This beam lies on a table, reaches out over its front edge and holds a small robot that hangs underneath.

Datum: the robot's axis is the origin, the beam's underside z = 0, the table toward +y.
- An M3 threaded rod comes up the axis and ends at z = 38. A washer and lock nut, 4.8 mm high together, close on the beam's upper face.
- A 3 mm pin at (−2.7, −12.7) stands up to z = 6 and keeps the robot from turning.
- The table supports the beam from y = 95 on.
- Four 3 × 25 wood screws come up through the 12 mm top at x = ±11, y = 135 and 295.
- Robot and load weigh 450 g; sag at the axis under 0.1 mm. A 50 N push down by hand must not break it.
- Ten a year, for dry rooms.

Sag sets the section, and light spruce meets it easily. At 45 × 16 mm, even reckoned from the first screws, the tip sinks 4.4 × 135³/(3 × 10,000 × 15,360) = 0.02 mm. A 50 N push gives 50 × 95/1,920 = 2.5 MPa at the table's edge.

The screws enter 13 mm, so a thickness of 16 mm keeps their points inside. It also leaves about 17 mm of rod above the nut.

The beam is 360 mm long. It runs 28 mm past the axis, which keeps nearly 14 mm of end grain beyond the pin, and 37 mm past the rear screws. The rod's hole is 3.4 mm, for clearance; the pin's is 3.1 mm and 7 mm deep, since it sets the robot's direction. All holes are drilled from below in a jig.

The model, in OpenSCAD:

```openscad
// Batten. The robot's axis at the origin, the underside on z = 0.

$fn = 96;

M3_CLEAR = 3.4;
KEY_PIN_L = 12;
KEY_PIN_R = 13;
KEY_HOLE = 3.1;
TABLE_TURN = 12;
TOP_T = 12;
BATTEN_W = 45;
BATTEN_T = 16;
BATTEN_L = 360;
BATTEN_NOSE = 28;
BATTEN_SCREWS = [for (y = [135, 295], x = [-11, 11]) [x, y]];
WOOD_SCREW_L = 25;
WOOD_PILOT = 2;

function polar(radius, angle) = [radius * cos(angle), radius * sin(angle)];

BATTEN_KEY_AT = polar(KEY_PIN_R, -90 - TABLE_TURN);
BATTEN_KEY_L = KEY_PIN_L / 2 + 1;
BATTEN_PILOT_L = WOOD_SCREW_L - TOP_T;

eps = 0.01;

// A hole of depth l, open at the underside.
module hole(d, l) {
    translate([0, 0, -eps])
        cylinder(d = d, h = l + eps);
}

module batten() {
    difference() {
        translate([-BATTEN_W / 2, -BATTEN_NOSE, 0])
            cube([BATTEN_W, BATTEN_L, BATTEN_T]);
        hole(M3_CLEAR, BATTEN_T + eps);
        translate(BATTEN_KEY_AT)
            hole(KEY_HOLE, BATTEN_KEY_L);
        for (at = BATTEN_SCREWS)
            translate(at)
                hole(WOOD_PILOT, BATTEN_PILOT_L);
    }
}

batten();
```
